We need the sliding front half of a round robot's skin. It moves 3.5 mm back when it hits something.

Datum: floor under the robot's centre, nose toward -y, mm.
- The rear shell, radius 165, starts at y = 7.
- It hangs on chassis walls of radius 152 to 153.6, 31 to 47 degrees each side of the nose, tops at z = 71.5. Ribs there stop its travel.
- Above: deck underside z = 74, radius 150; top panel radius 152, z = 76 to 78.
- Below: a strip with its edge at z = 19, held by 2.2 screws at (±45, -141) and (±148.6, -18), seats at z = 16.2. Its spigots there run in slots of the chassis floor, which guide the bumper and stop it at the front.
- A window, 90 x 26, corners 6, sits in the nose at z = 40.
- A spring pushes forward at (±54, -152.6), z = 61.5, with 3 N.
- Switch levers wait at x = ±40 to 50, y = -135.3 at their middle, z = 17 to 20.

Worst knock: 3.3 kg at 0.3 m/s. Yearly: 60,000.

The part must hang, slide and press two switches, and it is also a visible skin. Moulded ABS does this in one piece, with a slide for the window.

The skin is 2.4 mm thick and leans in by 0.6 degrees for release. A styling step 0.7 deep leaves 1.7 mm over most of the nose. The knock is 0.15 J. The spring absorbs only 3 N x 3.5 mm = 0.01 J, so the chassis ribs must stop the rest.

A ledge 2 mm thick runs inward at z = 71.7. It rides 0.2 above the chassis walls and 0.3 below the deck. It reaches in to radius 142, far enough to carry the screw posts.

Four posts hang 55.5 mm from the ledge to the strip. They are cored from above, with walls of about 1.6 mm, because solid ones would sink. The front pair stands about 2.5 mm ahead of the switch levers and presses them in the last millimetre of travel, so no extra tabs are needed. At both ends of the half ring a narrow wall turns in behind the skin, 0.6 mm wide at the foot and about 3 mm near the top; the room behind it stays open.

The part in CadQuery (millimetres):

```python
"""Bumper."""

import math
import cadquery as cq

WALL = 2
THICK = 2.4  # the skin
DRAFT = 1
DEEP = 0.6  # draft of tall walls
SHUT = 3.5  # lean of an edge along which the mould's halves meet
RIB_ROOT = 0.6  # radius of inside corners
OUT = 230  # side openings are cut out to here
BOSS = 6
SMALL_PILOT = 1.7
PILOT_DEPTH = 10.5
BODY_R = 165
FLOOR = 16
BUMPER_TOP = 77
BUMPER_FOOT = 19
BUMPER_END = 2
BUMPER_RETURN = 162
BUMPER_LEDGE = 71.7
STEP = 0.7  # depth of the styling step and of the sunk edges at the two ends
STEP_FLANK, STEP_VIEW = ((39.2, 23), (49, 68)), 44  # where the step starts and ends its climb, by angle from the nose and height, and the middle of the climb
WINDOW = (90, 26)
WINDOW_Z = 40
BUMPER_POSTS = [(s * x, y) for x, y in ((45, -141), (148.6, -18)) for s in (1, -1)]


def lean(height, angle=DEEP):
    return height * math.tan(math.radians(angle))


def turned(profile):
    """A solid of revolution about z from (radius, z) points."""
    return cq.Workplane("YZ").polyline(profile).close().revolve(360, (0, 0, 0), (0, 1, 0))


def cone(radius, foot, top, taper=DEEP):
    return turned([(0, foot), (radius, foot), (radius - lean(top - foot, taper), top), (0, top)])


def across(profile):
    """A block over the whole width from (y, z) points."""
    return cq.Workplane("YZ").polyline(profile).close().extrude(OUT, both=True)


def at_posts(tool):
    """The tool at each of the screw posts."""
    return cq.Workplane("XY").pushPoints(BUMPER_POSTS).eachpoint(lambda loc: tool.val().moved(loc))


def end_walls(edge, face, beyond, foot, top):
    """Lips that turn in at the two ends of a half ring, and widen toward the top."""
    reach = edge - lean(top - foot, SHUT)
    between_ends = (
        cq.Workplane("XZ")
        .polyline([(-edge, foot), (edge, foot), (reach, top), (-reach, top)])
        .close()
        .extrude(OUT, both=True)
    )
    return across([(face, foot), (beyond, foot), (beyond, top), (face - lean(top - foot), top)]).cut(between_ends)


def bumper_skin(inset):
    return cone(BODY_R - inset, BUMPER_FOOT, BUMPER_TOP + 1)


def bumper_step():
    """The styling step: low across the nose, up each flank and along the top. Its edge is cut square to the skin in the middle of each flank."""
    corners = [(BODY_R * math.sin(math.radians(angle - STEP_VIEW)), z) for angle, z in STEP_FLANK]
    (_, low), (_, high) = corners
    side = (
        cq.Workplane("XZ")
        .polyline([*corners, (OUT, high), (OUT, 90), (-OUT, 90), (-OUT, low)])
        .close()
        .extrude(OUT)
    )
    for (x, z), radius in zip(corners, (14, 8)):
        side = side.edges("|Y").edges(cq.selectors.NearestToPointSelector((x, -OUT / 2, z))).fillet(radius)
    half = cq.Workplane("XY").box(OUT, 2 * OUT, 90, centered=(False, True, False))
    left = side.rotate((0, 0, 0), (0, 0, 1), STEP_VIEW).intersect(half)
    return left.mirror("YZ", union=True)


outer, inner = BODY_R - lean(74.5 - BUMPER_FOOT), BODY_R - THICK
inner_top = inner - lean(73.8 - BUMPER_FOOT)
ledge_top = BUMPER_LEDGE + WALL

# the half ring, with its inside corners rounded
bumper = turned([
    (BODY_R, BUMPER_FOOT), (outer, 74.5), (163.4, 76.3), (162.2, BUMPER_TOP), (159.5, BUMPER_TOP),
    (155.6, ledge_top), (142, ledge_top), (142, BUMPER_LEDGE), (156.3, BUMPER_LEDGE),
    (160.2, 75), (161.2, 75), (inner_top, 73.8), (inner, BUMPER_FOOT),
])
bumper = (
    bumper.edges("%CIRCLE")
    .filter(lambda e: any(abs(e.radius() - r) < 0.01 for r in (155.6, 160.2, 161.2, inner_top)))
    .fillet(RIB_ROOT)
)
walls = end_walls(BUMPER_RETURN, BUMPER_END - 1.6, 20, BUMPER_FOOT, 75.4).intersect(bumper_skin(THICK / 2))
front_half = across([
    (-OUT, BUMPER_FOOT), (BUMPER_END, BUMPER_FOOT),
    (BUMPER_END - lean(BUMPER_TOP + 1 - BUMPER_FOOT), BUMPER_TOP + 1), (-OUT, BUMPER_TOP + 1),
])
bumper = bumper.union(walls).intersect(front_half)

# the styling step and the sunk ends
ends_foot = BUMPER_FOOT + 4
ends = across([(-2, ends_foot), (20, ends_foot), (20, 90), (-2 - lean(90 - ends_foot, DRAFT), 90)])
bumper = bumper.cut(bumper_step().union(ends).cut(bumper_skin(STEP)))

# the window
window = (
    cq.Workplane("XZ", origin=(0, -150, WINDOW_Z))
    .rect(WINDOW[0] + 0.2, WINDOW[1] + 0.2)
    .extrude(OUT - 150)
    .edges("|Y")
    .fillet(6.1)
)
bumper = bumper.cut(window)

# tall screw posts, cored from the back of the ledge that they hang from, and rounded onto its face
hollow, wall = 5, 1.6
tip = FLOOR + 0.2
shoulder = tip + PILOT_DEPTH
bumper = (
    bumper.union(at_posts(cone(hollow / 2 + wall, shoulder, ledge_top - 0.5, -DEEP)))
    .edges("%CIRCLE")
    .filter(lambda e: e.radius() < 5 and abs(e.Center().z - BUMPER_LEDGE) < 0.01)
    .fillet(RIB_ROOT)
)
bumper = (
    bumper.union(at_posts(cone(BOSS / 2, tip, shoulder, -DRAFT)))
    .cut(at_posts(cone(hollow / 2, shoulder + wall, ledge_top, -DEEP)))
    .cut(at_posts(cone(SMALL_PILOT / 2, tip, shoulder, DEEP)))
)

result = bumper
```
